This is the left half of a toy squirrel's fat, upright tail; the right half meets it on the toy's mid-plane. The tail is carried by a tenon on the rump that rises backward at 35 degrees. Measured from the centre of its root, the tenon is 17.5 mm long, 13 mm wide in the side view and 12 mm thick across the toy, with a 2.45 mm cross hole 9.6 mm out. The curved rump round it must stay 0.2 mm clear. A child may pull with 90 N straight off the tenon, or with 90 N square to it at the tail's tip, 58 mm out along the tenon's axis. The tail doesn't move. Indoor use; 100,000 a year.

The pull at the tip decides the root. I grip the tenon with two ribs, 4 and 15.2 mm out from its root. The outer one takes 90 x (58 - 4) / 11.2 = 434 N, shared by both halves: 217 N on about 1.6 x 6 mm, or 23 MPa. ABS should carry that pressure briefly. Bending sets the outer rib's length, for its upper side ends free. When the tip is pulled back and down, the 217 N acts there, on average 3 mm from where the rib is whole: 651 N mm. A rib that reached 12 mm up from the tenon's axis would meet this with a section of 1.7 x 5.5 mm, at 76 MPa, and ABS yields at about 40. So the rib reaches 18 mm up; 11.5 mm of rib beside the tenon brings the bending down to 17 MPa. The right half takes the other 217 N, so I ask its designer for the same 18 mm. The rib still needs a pull test.

Between the ribs stands a boss for a long 2.3 mm screw that comes from the right half through the tenon's hole, so the tail can't slide off. A web ties the boss to both ribs. A second boss near the top closes the seam, and four lugs on the rim keep the halves flush.

The half is a 1 mm injection-moulded shell, open at the mid-plane, so everything draws one way. Raised locks and 0.3 mm grooves make the fur without paint.

The model, in CadQuery:

```python
"""Tail left. XY is the toy's mid-plane, with X backward, Y up and Z to the toy's left; the centre of the tenon's root lies at (47, 62, 0)."""

import cadquery as cq
from math import cos, pi, radians, sin, tan

WALL, RIB, DRAFT = 1.0, 1.0, 0.6
SUNK = 0.6  # a shell's widest line lies this far past its parting, which gives the rim its draft
PLAY, LEAD = 0.1, 0.3  # between a moulding and its seat, a side; a hole's lead-in
LUG = 1.8
PILOT = 1.9
BOSS = 4.6
SPIGOT = 0.8  # how far a boss enters the other half
SLIP = 0.05
TORSO = ((-50, 37, -49, 65, 13), (-37, 25, -36, 81, 27), (-18, 21, -17, 78, 28), (1, 21, 0, 73, 27), (24, 23, 24, 83, 29), (49, 30, 46, 72, 21))
TORSO_FULL = 0.06  # 0 is an elliptic section, 0.1 a slightly squarer one
FUR_ROUND, FUR_HIGH = 2.5, 0.5  # a lock of fur
TAIL_ROOT = (47, 62)
TAIL_RISE = 35
TAIL_KEY = (13, 17.5, 6)
TAIL_RIBS, TAIL_RIB, TAIL_BOLT = (4, 15.2), 1.8, 9.6  # along the tenon: two ribs of the tail grip it, and a screw goes through it between them
TAIL = ((39, 66, 47, 53, 11), (49, 73, 65, 55, 13), (40, 75, 80, 73, 17), (24, 88, 74, 92, 21), (26, 111, 64, 100, 20), (50, 124, 68, 104, 15), (68, 116, 74, 107, 8), (79, 119, 81, 111, 5))
TAIL_FULL = 0.02
TAIL_FUR = (((45, 99.5, 19), (49, 96.5, 19), (53, 92.5, 19)), ((54, 99.5, 18), (58, 97, 17), (62, 93, 16)))
TAIL_LOCKS = (((53, 113.5, 15), (48.5, 112, 16), (45, 108.5, 17)), ((64, 111, 12), (53, 109, 16.5), (47, 102, 19)), ((60, 91, 17), (63.5, 87.5, 17), (64, 82, 17)))
TAIL_SCREWS, TAIL_LUGS = ((50, 112),), ((27, 95), (35, 112), (74, 80), (71, 97))
TAIL_SEAT = cq.Location((*TAIL_ROOT, 0), (0, 0, 1), TAIL_RISE - 90)
BOLT_AT = (TAIL_SEAT * cq.Location((0, TAIL_BOLT, 0))).toTuple()[0][:2]


def faired(rows, s):
    """The row at s, 0 to 1, on the cubic spline that the rows guide."""
    spans = len(rows) - 3
    k = min(max(int(s * spans), 0), spans - 1)
    t = s * spans - k
    weights = ((1 - t) ** 3, 3 * t**3 - 6 * t**2 + 4, -3 * t**3 + 3 * t**2 + 3 * t + 1, t**3)
    return [sum(w * v for w, v in zip(weights, column)) / 6 for column in zip(*rows[k:k + 4])]


def capped(rows):
    """The rows with a round end beyond the first and the last."""
    def end(row, inner):
        xa, ya, xb, yb, deep = row
        out = cq.Vector(yb - ya, xa - xb, 0) * 0.12
        middle = cq.Vector(xa + xb, ya + yb, 0) * 0.5
        inward = cq.Vector(inner[0] + inner[2], inner[1] + inner[3], 0) * 0.5
        tip = middle + out * (1 if out.dot(middle - inward) > 0 else -1)
        return (xb, yb, xa, ya, -deep), (tip.x, tip.y, tip.x, tip.y, 0)
    return (*end(rows[0], rows[1]), *rows, *end(rows[-1], rows[-2])[::-1])


def spot(rows, full, s, t, inset=0.0, depth=1.0):
    """The point at s along the rows and at the angle t over the rung, inset from the surface."""
    guides = capped(rows)

    def at(s, t):
        xa, ya, xb, yb, deep = faired(guides, s)
        swell = 1 + full * sin(2 * t) ** 2
        return cq.Vector(xa + xb + (xa - xb) * cos(t) * swell, ya + yb + (ya - yb) * cos(t) * swell, 2 * deep * depth * sin(t) * swell) * 0.5

    def normal(s, t, step=1e-3):
        return (at(s + step, t) - at(s - step, t)).cross(at(s, t + step) - at(s, t - step)).normalized()
    if not inset:
        return at(s, t)
    outward = 1 if normal(0.5, pi / 2).z > 0 else -1
    return at(s, t) - normal(min(max(s, 0.002), 0.998), pi / 2 if s in (0, 1) else t) * (inset * outward)


def stations(rows, steps=4):
    count = (len(rows) + 1) * steps
    return [k / count for k in range(1, count)]


def tip_wire(x, y, z):
    """A wire shrunk to a point, the apex of a cone, at which a loft can end."""
    cone = cq.Solid.makeCone(1, 0, 1, cq.Vector(x, y, z - 1))
    side = cq.Workplane(obj=cone).faces("%CONE").val()
    apex = max(side.outerWire(), key=lambda edge: min(v.Z for v in edge.Vertices()))
    return cq.Wire.assembleEdges([apex])


def skin(rows, full, inset=0.0):
    """Half a body, lofted through arches over its rungs; it runs a little past the parting."""
    def point(s, t):
        return spot(rows, full, s, t, inset) - cq.Vector(0, 0, SUNK)
    angles, sections = [pi * k / 12 for k in range(13)], []
    for s in stations(rows):
        arch = [point(s, t) for t in angles]
        ways = [(point(s, t + 0.01) - point(s, t - 0.01)) * (1 / 0.02) for t in (0, pi)]
        sections.append(cq.Wire.assembleEdges([cq.Edge.makeSpline(arch, tangents=ways, parameters=angles, scale=False)]))
    first, last = (tip_wire(point(s, 0).x, point(s, 0).y, -SUNK) for s in (0, 1))
    vault = cq.Solid.makeLoft([first, *sections, last]).Faces()[0]
    floor = cq.Face.makeFromWires(cq.Wire.assembleEdges([edge for edge in vault.Edges() if edge.Length() > 1]))
    return cq.Solid.makeSolid(cq.Shell.makeShell([vault, floor]))


def whole(rows, full, inset=0.0, depth=1.0):
    """A body closed all round."""
    sections = []
    for s in stations(rows):
        ring = [spot(rows, full, s, pi * k / 10, inset, depth) for k in range(-5, 15)]
        sections.append(cq.Wire.assembleEdges([cq.Edge.makeSpline(ring, periodic=True, parameters=list(range(21)))]))
    ends = [spot(rows, full, s, 0, inset, depth) for s in (0, 1)]
    first, last = (tip_wire(p.x, p.y, 0) for p in ends)
    return cq.Solid.makeLoft([first, *sections, last])


def rim(rows, full):
    """Points round the outline at the parting."""
    steps = stations(rows)
    points = [spot(rows, full, s, t) for s, t in [(0, 0), *((s, 0) for s in steps), (1, 0), *((s, pi) for s in steps[::-1])]]
    return [cq.Vector(p.x, p.y, 0) for p in points]


def foot(face, point):
    """The face's closest point to a point near it, and the normal there."""
    def gap(p):
        return face.distance(cq.Vertex.makeVertex(p.x, p.y, p.z))
    normal, away = face.normalAt(point), gap(point)
    return min(point + normal * away, point - normal * away, key=gap), normal


def stroke(body, points, radius, rise):
    """A round bar that follows the skin past the points and fades out at both ends: a lock of fur if rise is positive, else a groove."""
    face = max(body.Faces(), key=lambda f: f.Area())
    guide, path = cq.Edge.makeSpline([cq.Vector(*p) for p in points]), []
    for k in range(7):
        on, normal = foot(face, guide.positionAt(k / 6))
        high = abs(rise) * (1.25 * (1 - (k / 3 - 1) ** 2) - 0.25)
        path.append(on + normal * ((high - radius) * (1 if rise > 0 else -1)))
        if k == 0:
            away = path[0] - on
    spine = cq.Edge.makeSpline(path)
    start = cq.Plane(origin=path[0], xDir=away, normal=spine.tangentAt(0))
    return cq.Solid.sweep(cq.Workplane(start).circle(radius).val(), [], cq.Wire.assembleEdges([spine]))


def strokes(body, lines, radius, rise):
    return cq.Workplane().newObject([stroke(body, line, radius, rise) for line in lines])


def post(at, d, z0, z1, draft=DRAFT):
    high = abs(z1 - z0)
    return cq.Solid.makeCone(d / 2, d / 2 + high * tan(radians(draft)), high, cq.Vector(at[0], at[1], z0), cq.Vector(0, 0, z1 - z0))


def block(x0, x1, y0, y1, z0, z1, place):
    high = abs(z1 - z0)
    grow = high * tan(radians(DRAFT))
    root = cq.Plane(origin=((x0 + x1) / 2, (y0 + y1) / 2, z1), xDir=(1, 0, 0), normal=(0, 0, z0 - z1))
    return (
        cq.Workplane(root)
        .rect(abs(x1 - x0) + 2 * grow, abs(y1 - y0) + 2 * grow)
        .extrude(high, taper=DRAFT)
        .val()
        .moved(place)
    )


def under(top, size=300):
    """All that lies under a height."""
    return cq.Workplane(origin=(0, 0, top - size / 5)).box(size, size, size / 5, centered=(True, True, False))


def screw_boss(part, at, z0, z1):
    """Adds a boss with a drafted hole from its mouth at z0, with a lead-in."""
    return (
        part.union(post(at, BOSS, z0, z1))
        .cut(post(at, PILOT - 2 * abs(z1 - z0) * tan(radians(DRAFT)), z1, z0))
        .cut(post(at, PILOT - 0.2, z0 + LEAD + 0.1, z0, 45))
    )


def shell(body, room, fittings):
    """The body less its room, which is open at the parting; the fittings stand in the room."""
    air = cq.Workplane(obj=room).union(under(0)).cut(fittings)
    return body.union(under(-SUNK / 2, 290)).cut(air)


def nearest(edge, point):
    """How far along the edge, 0 to 1, its closest point to a point lies."""
    at, reach = 0.5, 0.5
    while reach > 1e-7:
        at = min((at + reach * k / 100 for k in range(-100, 101)), key=lambda d: (edge.positionAt(d % 1) - point).Length)
        reach /= 50
    return at % 1


def lugs(part, rows, full, places):
    """Ribs on the rim that reach into the other half and keep the seam flush."""
    points = rim(rows, full)
    edge = cq.Edge.makeSpline(points, periodic=True)
    turn = 1 if sum(a.cross(b).z for a, b in zip(points, points[1:] + points[:1])) > 0 else -1
    for near in places:
        d = nearest(edge, cq.Vector(*near, 0))
        seat = cq.Location(cq.Plane(origin=edge.positionAt(d), xDir=edge.tangentAt(d) * turn, normal=(0, 0, 1)))
        part = part.union(block(-RIB / 2, RIB / 2, WALL / 2, WALL + LUG, 0, 16, seat))
        part = part.union(block(-RIB / 2, RIB / 2, WALL + PLAY, WALL + LUG - 0.05, -LUG, 0, seat))
    return part


def torso_room(gap=2 * PLAY):
    """What the tail keeps clear of."""
    return whole(TORSO, TORSO_FULL, -gap, 0.98)


def tail_socket():
    key, long, deep = TAIL_KEY
    return block(-key / 2 - SLIP, key / 2 + SLIP, -3, long, deep, -1, TAIL_SEAT)


def make_tail():
    """The halves clamp the rump's tenon between two ribs each, and a screw goes through all three."""
    body, far, (key, _, deep) = skin(TAIL, TAIL_FULL), 24, TAIL_KEY

    # braces the root screw's boss against both ribs
    fittings = cq.Workplane(obj=block(-RIB / 2, RIB / 2, *TAIL_RIBS, deep + PLAY + LEAD, far, TAIL_SEAT))
    for at in TAIL_SCREWS:
        fittings = screw_boss(fittings, at, -SPIGOT, far)
    fittings = screw_boss(fittings, BOLT_AT, deep + PLAY, far)
    fittings = lugs(fittings, TAIL, TAIL_FULL, TAIL_LUGS)
    for reach, above in zip(TAIL_RIBS, (9, 18)):  # the outer rib ends free above the tenon, which bends it there
        fittings = fittings.union(block(-above, key, reach - TAIL_RIB / 2 + PLAY, reach + TAIL_RIB / 2 - PLAY, 0, far, TAIL_SEAT))

    furred = cq.Workplane(obj=body).union(strokes(body, TAIL_LOCKS, FUR_ROUND, FUR_HIGH))
    return (
        shell(furred, skin(TAIL, TAIL_FULL, WALL), fittings)
        .cut(torso_room())
        .cut(tail_socket())
        .cut(strokes(body, TAIL_FUR, 1.2, -0.3))
    )


result = make_tail()
```
